The last gear of a robot vacuum's wheel drive turns the axle. Distances run from the gear-side face of the axle's ball bearing, away from the wheel.
- Driven by a nylon pinion: 12 teeth, module 0.8, 20 degrees, profile shift +0.3, centres 16.8 mm apart, teeth from 0.4 to 6.8 mm.
- Reduction 2.5:1.
- Torque 0.2 N m in use, 0.5 N m peak, at 81 rpm, greased.
- Axle: shank 6 mm; hexagon head 9 mm across flats, 3 mm high, its underside at 3.0 mm.
- Bearing: the inner ring is 8.2 mm across, and the outer ring next to it stands still.
- Room: radius 12.9 mm, up to 6.8 mm, where another gear turns.
- Quantity: 200,000 a year.

The reduction and the centres call for 30 teeth, with a shift of −0.3 to match the pinion. At the peak a tooth carries 0.5 N m / 12 mm = 42 N. The face is 5.8 mm wide, which gives about 30 MPa with a form factor of 0.3. Acetal stands that, and runs well against nylon. Moulding forms teeth and hexagon in one shot.

The torque leaves through a hexagonal recess of 9.06 mm, 3.2 mm deep, so the axle's head sinks 0.2 mm below the face and clears the next gear. Under the head, 3 mm of material is left.

A boss 8.2 mm across and 0.4 mm high touches only the bearing's inner ring. A ring-shaped groove between 14 and 18 mm, 3.8 mm deep, leaves a rim and a hub of nearly equal wall, so the teeth shrink evenly.

CAD program (build123d, mm):

```python
"""Output gear. The bearing's gear-side face lies at z = 1.6, and z points away from the wheel."""

import functools
from math import acos, cos, degrees, radians, sin, tan
from build123d import *

DRAFT = 0.6
CASE_FLOOR = 1.6
LAYER = (2, 5.2, 8.4)  # where the three layers of gears begin
SHIFT = 0.3
BACKLASH = 0.06
LAST_WHEEL = 30
MODULES = (0.5, 0.5, 0.6, 0.8)
AXLE = 6
AXLE_HEAD = 9


def polar(r, angle, centre=(0, 0)):
    return centre[0] + r * cos(radians(angle)), centre[1] + r * sin(radians(angle))


def discs(d, *centres):
    with BuildSketch() as s:
        with Locations(*(centres or [(0, 0)])):
            Circle(d / 2)
    return s.sketch


def hexagon(flats):
    with BuildSketch() as s:
        RegularPolygon(flats / 2, 6, major_radius=False)
    return s.sketch


def drafted(sketch, z0, z1, draft=DRAFT, on=Plane.XY):
    """The sketch, or each of a list, drawn from z0 to z1 and narrowing by the draft as it goes."""
    solids = []
    for face in (f for s in (sketch if isinstance(sketch, list) else [sketch]) for f in s.faces()):
        solid = Solid.extrude(face.moved(Location((0, 0, z0))), (0, 0, z1 - z0))
        if draft:
            sides = [f for f in solid.faces() if abs(f.normal_at().Z) < 0.5]
            solid = solid.draft(sides, Plane(origin=(0, 0, z0), z_dir=(0, 0, z1 - z0)), draft)
        solids.append(solid.moved(on.location))
    return solids


def pad(*how, **more):
    add(drafted(*how, **more))


def pocket(*how, **more):
    add(drafted(*how, **more), mode=Mode.SUBTRACT)


def teeth(module, count, shift):
    """Involute spur teeth of 20 degrees, one of them on +x."""
    pitch = module * count / 2
    base, root, tip = pitch * cos(radians(20)), pitch - module * (1.25 - shift), pitch + module * (1 + shift)
    involute = lambda r: tan(acos(base / r)) - acos(base / r)
    half = lambda r: degrees((module * (radians(90) + 2 * shift * tan(radians(20))) - BACKLASH) / (2 * pitch) + involute(pitch) - involute(max(r, base)))
    foot = base if base > root + 0.1 else root
    edges = []
    for k in range(count):
        a = k * 360 / count
        for s in (1, -1):
            edges.append(Edge.make_three_point_arc(*(polar(r, a + s * half(r)) for r in (foot, (foot + tip) / 2, tip))))
            if foot > root:
                edges.append(Edge.make_line(polar(root, a + s * half(root)), polar(foot, a + s * half(foot))))
        edges.append(Edge.make_line(polar(tip, a - half(tip)), polar(tip, a + half(tip))))
        edges.append(Edge.make_line(polar(root, a + half(root)), polar(root, a + 360 / count - half(root))))
    return Face(Wire(edges))


@functools.cache
def make_output_gear():
    top = LAYER[2] - 0.6
    with BuildPart() as p:
        pad(teeth(MODULES[3], LAST_WHEEL, -SHIFT), LAYER[0], top, 0)
        pad(discs(8.2), LAYER[0], CASE_FLOOR, 0)
        pocket(discs(18) - discs(14), top, LAYER[0] + 2, 1)
        pocket(hexagon(AXLE_HEAD + 0.06), top, top - 3.2, 0)
        pocket(discs(AXLE + 0.1), 0, top, 0)
    return p.part


result = make_output_gear()
```
